Brewers screw their own G1 female valves onto our fermenter, and this part connects the valve to a clamped outlet. One end matches a DIN 32676 DN32 face: 32 mm bore, 50.5 mm flange, 2.85 mm rim, 20° back, groove 1.6 mm deep on a 43.5 mm circle. The clamp's jaws leave a 42 mm opening and reach 10 mm back from the face. Sludge needs 20 mm of clear passage. A tugged hose puts 50 N sideways, 200 mm beyond the part's end, and the beer is at 18 kPa. It comes off by hand to be washed at 60 °C. Quantity: 1,200 a year.

The hose sets the wall. At the innermost thread, 50 N acts about 220 mm away, or 11 N m. With a 30 mm root and a 22.7 mm bore there, that is about 6 MPa before notch effects, comfortable for polypropylene.

So the bore narrows from 32 mm at the face to 22 mm at the nose: the passage stays above 20 mm and almost 4 mm of wall remains under the thread. Outside, the neck tapers with the bore, from 38 mm behind the flange to the thread, which keeps the wall even for moulding and clears the jaws by 2 mm a side.

The cavity splits along the axis, so the G1 thread is moulded without unscrewing. It has eight turns and starts about 15 mm from the face, beyond the jaws. A plain 3 mm nose, 30 mm across, leads the valve on. One side core forms face, groove and bore, so the seal has no parting line.

CAD program (CadQuery, mm):

```python
"""Adapter."""

from math import radians, sqrt, tan
import cadquery as cq

FLANGE_R, FLANGE_RIM, FLANGE_BACK = 50.5 / 2, 2.85, 20
GROOVE_R, GROOVE_DEPTH, GROOVE_ROOT = 43.5 / 2, 1.6, 1.2
BORE_R = 32 / 2
GASKET_T = 1.8
ADAPTER_L, NOSE_R, NOSE_L = 35, 15, 3
ADAPTER_R, ADAPTER_BORE_R, ADAPTER_CONE = 19, 11, 14  # neck and bore narrow together, so that the wall stays full
G1_D, G1_ROOT_D, G1_PITCH, G1_FLANK, G1_TURNS = 33.25, 30.29, 2.309, 27.5, 8  # ISO 228 G1 male
G1_EASE = 0.09  # off each radius: the middle of class B
DRAFT = 1


def slope(angle):
    return tan(radians(angle))


def flange_t(r):
    return FLANGE_RIM + (FLANGE_R - r) * slope(FLANGE_BACK)


def thread(foot_r, tip_r, tip_w, pitch, flank, turns):
    """A trapezoid swept along a right-hand helix that starts at +x on z = 0."""
    foot = tip_w / 2 + abs(tip_r - foot_r) * slope(flank)
    helix = cq.Wire.makeHelix(pitch, pitch * turns, foot_r)
    return (
        cq.Workplane("XZ")
        .polyline([(foot_r, -foot), (tip_r, -tip_w / 2), (tip_r, tip_w / 2), (foot_r, foot)])
        .close()
        .sweep(helix, isFrenet=True)
    )


def bead():
    """Section of the gasket's bead and of its groove: 45 degree flanks and a round root."""
    side = (GASKET_T / 2 + GROOVE_DEPTH + GROOVE_ROOT * (sqrt(2) - 1)) * sqrt(2)
    return cq.Sketch().rect(side, side, angle=45).vertices().fillet(GROOVE_ROOT).reset()


def flanged(bore_r, neck_r, *outline):
    """A fitting with its clamp face on z = 0; the outline runs on from the back of the flange."""
    neck = (neck_r, flange_t(neck_r))
    points = [(bore_r, 0), (FLANGE_R, 0), (FLANGE_R, FLANGE_RIM), neck, *outline, (bore_r, 0)]
    section = (
        cq.Sketch()
        .polygon(points)
        .vertices(cq.selectors.NearestToPointSelector((*neck, 0)))
        .fillet(1)
        .reset()
    )
    groove = (
        cq.Workplane("XZ")
        .placeSketch(bead().moved(cq.Location((GROOVE_R, -GASKET_T / 2, 0))))
        .revolve(360, (0, 0, 0), (0, 1, 0))
    )
    return cq.Workplane("XZ").placeSketch(section).revolve(360, (0, 0, 0), (0, 1, 0)).cut(groove)


shank, nose = G1_D / 2 - G1_EASE, ADAPTER_L - NOSE_L
adapter = flanged(
    BORE_R,
    ADAPTER_R,
    (shank, ADAPTER_CONE),
    (shank, nose - shank + NOSE_R),
    (NOSE_R, nose),
    (NOSE_R, ADAPTER_L),
    (ADAPTER_BORE_R, ADAPTER_L),
    (ADAPTER_BORE_R + (ADAPTER_L - ADAPTER_CONE) * slope(DRAFT), ADAPTER_CONE),
)
turn = thread(shank + 0.15, G1_ROOT_D / 2 - G1_EASE, G1_PITCH / 6, G1_PITCH, G1_FLANK, 1).rotate(
    (0, 0, 0), (0, 0, 1), -90
)
for k in range(G1_TURNS):  # the pipe thread is moulded
    adapter = adapter.cut(turn.translate((0, 0, nose - k * G1_PITCH - 1)))

result = adapter
```
